On two hardened Ø25 shafts a furnace shutter's lift plate travels 15 mm, and each shaft's bush must guide it without play under a tipping moment of 35 N m. The bush sits under the plate, which has four M5 threads on Ø51 round a Ø42 opening, and houses a cage of 3 mm rollers (32 long, outer rows 27 apart) that follows half the stroke, two rubber wipers 25 x 35 x 4, and a drive-in grease nipple with a Ø3 shank, served yearly from below. With the plate lowered, the shaft's full diameter ends 48 mm below the plate's underside; the clean room allows no zinc or paint, and 240 bushes are needed a year.

The rollers run directly in the bore, at an estimated 1,800 MPa that is still to be tested. That calls for hard steel, and the room rules out zinc, so I turn the bush from 440C, harden it to 58 HRC and grind it.

Shaft and two rollers make 31.000; the bore is ground to 30.995, which preloads them by 5 µm. The ground track is 36.4 long, for 27 of rows plus 7.5 of travel. A Ø27 lip below keeps the cage in.

Both wipers lie in closed grooves. The lower one's lip is 47 below the plate, so it still touches the shaft when lowered. The upper rim is Ø32, so the cage can enter past it.

The flange is 50 square and 10 thick, with the screw heads sunk in. Its Ø5.5 holes let the bush settle on its shaft before it is tightened. Grease enters from the flange's edge, just under the upper wiper.

The part in build123d (millimetres):

```python
"""Roller bush."""

import math
from build123d import *

CLEAR = {2: 2.4, 3: 3.4, 4: 4.5, 5: 5.5, 6: 6.6, 8: 9}
GUIDE_D = 25
BUSH_D, BUSH_L, BUSH_FLANGE, BUSH_FLANGE_T, BUSH_PCD, BUSH_SINK = 40, 52, 50, 10, 51, 5.1
BUSH_CORNERS, BUSH_SINK_D, BUSH_LIP_D = 63, 9, 27
BUSH_LIP_T, BUSH_RELIEF, BUSH_RELIEF_DEPTH, BUSH_ROOT = 1.2, 2, 0.7, 0.6
WIPER_D = 35
WIPER_GROOVE = 4.2
WIPER_RIMS, WIPER_MOUTHS = (1.5, 1), (30, 32)  # the steel outside the lower and the upper groove: thick, bore
WIPER_FLOORS = (WIPER_RIMS[0] - BUSH_L, -WIPER_RIMS[1] - WIPER_GROOVE)
GREASE_Z, GREASE_D, GREASE_DEPTH, GREASE_WAY = -6.8, 3, 4, 1.5  # a nipple's seat in the flange's edge, and its way into the bore
ROLLER_D = 3
BUSH_PRELOAD = 0.005  # the bore is ground to its shaft and cage
BUSH_BORE, BUSH_FLOOR = GUIDE_D + 2 * ROLLER_D - BUSH_PRELOAD, WIPER_FLOORS[0] + WIPER_GROOVE + BUSH_LIP_T
HIGH = (Align.CENTER, Align.CENTER, Align.MAX)
FLIP = Rot(180, 0, 0)


def under(points, z=0):
    """Places on a face that looks down."""
    return [Pos(x, y, z) * FLIP for x, y in points]


def circle(d, count, start=0, at=(0, 0)):
    turns = [math.radians(start + 360 * k / count) for k in range(count)]
    return [(at[0] + d / 2 * math.cos(a), at[1] + d / 2 * math.sin(a)) for a in turns]


GREASE_PORT = Location(Plane((BUSH_FLANGE / 2, 0, GREASE_Z), (0, 0, -1), (1, 0, 0)))


def drill(d, depth):
    """A hole at each of the current places."""
    Cylinder(d / 2, depth, align=HIGH, mode=Mode.SUBTRACT)


def turned(*points, rounded=None):
    """Revolves a half section of (radius, z) about z. rounded: {radius: its corners}."""
    with BuildSketch(Plane.XZ) as half:
        Polygon(*points, align=None)
        for radius, places in (rounded or {}).items():
            fillet(corners(half, *places), radius)
    revolve(half.sketch.faces(), Axis.Z)


def corners(sketch, *points):
    """The sketch's corners nearest to the points."""
    return [sketch.vertices().sort_by_distance((*p, 0))[0] for p in points]


def roller_bush_blank():
    """The flange's seat is z = 0; the bush finds its shaft before it is screwed tight. A lip over the lower wiper keeps the cage in."""
    r, flange, bore, lip, seat = BUSH_D / 2, BUSH_CORNERS / 2, BUSH_BORE / 2, BUSH_LIP_D / 2, WIPER_D / 2
    relief = [(bore + BUSH_RELIEF_DEPTH, BUSH_FLOOR + BUSH_RELIEF), (bore + BUSH_RELIEF_DEPTH, BUSH_FLOOR)]  # for the grinding wheel
    (low, high), (foot, head) = WIPER_FLOORS, (d / 2 for d in WIPER_MOUTHS)
    lower, upper = ([(seat, z + WIPER_GROOVE), (seat, z)] for z in WIPER_FLOORS)
    with BuildPart() as bush:
        turned((lip, low + WIPER_GROOVE), *lower, (foot, low), (foot, 0.3 - BUSH_L), (foot + 0.3, -BUSH_L), (r - 0.8, -BUSH_L), (r, 0.8 - BUSH_L),
               (r, -BUSH_FLANGE_T), (flange, -BUSH_FLANGE_T), (flange, 0), (head + 0.3, 0), (head, -0.3), (head, high + WIPER_GROOVE), *upper, (bore + 0.3, high), (bore, high - 1.5),
               (bore, BUSH_FLOOR + BUSH_RELIEF), *relief, (lip, BUSH_FLOOR), rounded={BUSH_ROOT: [(r, -BUSH_FLANGE_T), *lower, *upper, *relief]})
    return bush.part


with BuildPart() as bush:
    add(roller_bush_blank())
    Box(BUSH_FLANGE, BUSH_FLANGE, 3 * BUSH_L, mode=Mode.INTERSECT)
    with Locations(*under(circle(BUSH_PCD, 4, 45), -BUSH_FLANGE_T)):
        drill(CLEAR[5], BUSH_FLANGE_T)
        drill(BUSH_SINK_D, BUSH_SINK)
    with Locations(GREASE_PORT):
        drill(GREASE_D, GREASE_DEPTH)
        drill(GREASE_WAY, (BUSH_FLANGE - GUIDE_D) / 2)
        with Locations((0, 0, -GREASE_DEPTH)):  # the drill's point
            Cone(0, GREASE_D / 2, 0.3 * GREASE_D, align=HIGH, mode=Mode.SUBTRACT)

result = bush.part
```
